An astronaut playset includes a toy hand drill, about 70 mm long, that a child holds by its grip. This part is the bit at its front. Datum: the joint face behind the bit, with the axis running forward.

1. The spindle's spigot enters the bit from behind. It is 7.2 mm across at the joint, narrows to 6.0 mm and is 7 mm long. The two are cemented.
2. The band behind the joint is 9.6 mm across.
3. The bit should look like a worn rock drill, but must have no sharp point or edge for a child of three.
4. A child may lean on it end-on with 110 N.
5. The yearly need is 50,000.

Safety shapes the tip. It is 4.2 mm across with its edge rounded to 1.7 mm, so it looks like a drill and can't prick.

From there the bit widens over 35 mm to 10.4 mm, a little over the band, and hides the joint. The bore is 7.4 mm at its mouth and tapers with the spigot, leaving 0.1 mm a side for cement and a 1.5 mm wall. It then narrows in two further tapers, which keep the wall beside it between 1.4 and 2.2 mm. It runs on to 2.5 mm from the tip, 1.4 mm across at its end, which leaves a 1.6 mm wall there. If it stopped 7 mm short, the tip would be solid and up to 5.4 mm thick, and would be likely to sink or hold a void. At the bore's end, 110 N gives 110 / 15 = 7 MPa; ABS yields at about 40 MPa.

It is injection moulded in ABS, split along its axis, with a slide for the bore. The worn look comes from 33 shallow dimples in seven rows. They keep to the two faces that look along the draw, away from the split, so they release without further slides. The program calls for 36, but three of its cuts fail, which does the worn look no harm.

The model, in CadQuery:

```python
"""Tool bit. Along z from its tip."""

import math
import cadquery as cq

SIDES = (1, -1)  # toward +y and -y, the two ways of the draw
GLUE = 0.1  # a side, in cemented seats


def polar(radius, angle):
    return radius * math.cos(math.radians(angle)), radius * math.sin(math.radians(angle))


BIT_L = 35
BIT_R = 5.2
BIT_TIP_R = 2.1
SPIGOT_D = 7.2
SPIGOT_L = 7
PLAIN = ((2, 50), (6, 90), (6, 130))  # row and angle of the places without a dimple

section = (
    cq.Sketch()
    .polygon([
        (0, 0), (BIT_TIP_R, 0), (BIT_R, BIT_L), (SPIGOT_D / 2 + GLUE, BIT_L),
        (SPIGOT_D / 2 + GLUE - 0.6, BIT_L - SPIGOT_L - 0.4), (1.9, BIT_L - 13),
        (0.7, 2.5), (0, 2.5),  # the bore runs on into the tip, which would sink if it were solid
        (0, 0),
    ])
    .vertices(cq.selectors.NearestToPointSelector((BIT_TIP_R, 0, 0)))
    .fillet(1.7)
    .reset()
    .vertices(cq.selectors.NearestToPointSelector((BIT_R, BIT_L, 0)))
    .fillet(0.6)
    .reset()
)
bit = cq.Workplane("XZ").placeSketch(section).revolve(360, (0, 0, 0), (0, 1, 0))

for row in range(7):
    z = 6 + 4 * row
    skin = BIT_TIP_R + (BIT_R - BIT_TIP_R) * z / BIT_L
    ball = cq.Workplane("XY").sphere(skin * 0.9).rotate((0, 0, 0), (1, 0, 0), 90).val()
    for k in range(3):
        for way in SIDES:
            angle = way * (90 + 40 * (k - 1) + 20 * (row % 2) * (k < 2))
            if (row % 2 == 0 or k < 2) and (row, angle) not in PLAIN:
                seat = cq.Plane(
                    origin=(*polar(skin * 1.9 - 0.05 * skin, angle), z),
                    normal=(*polar(1, angle), 0),
                )
                bit = bit.cut(cq.Workplane(obj=ball.moved(cq.Location(seat))))

result = bit
```
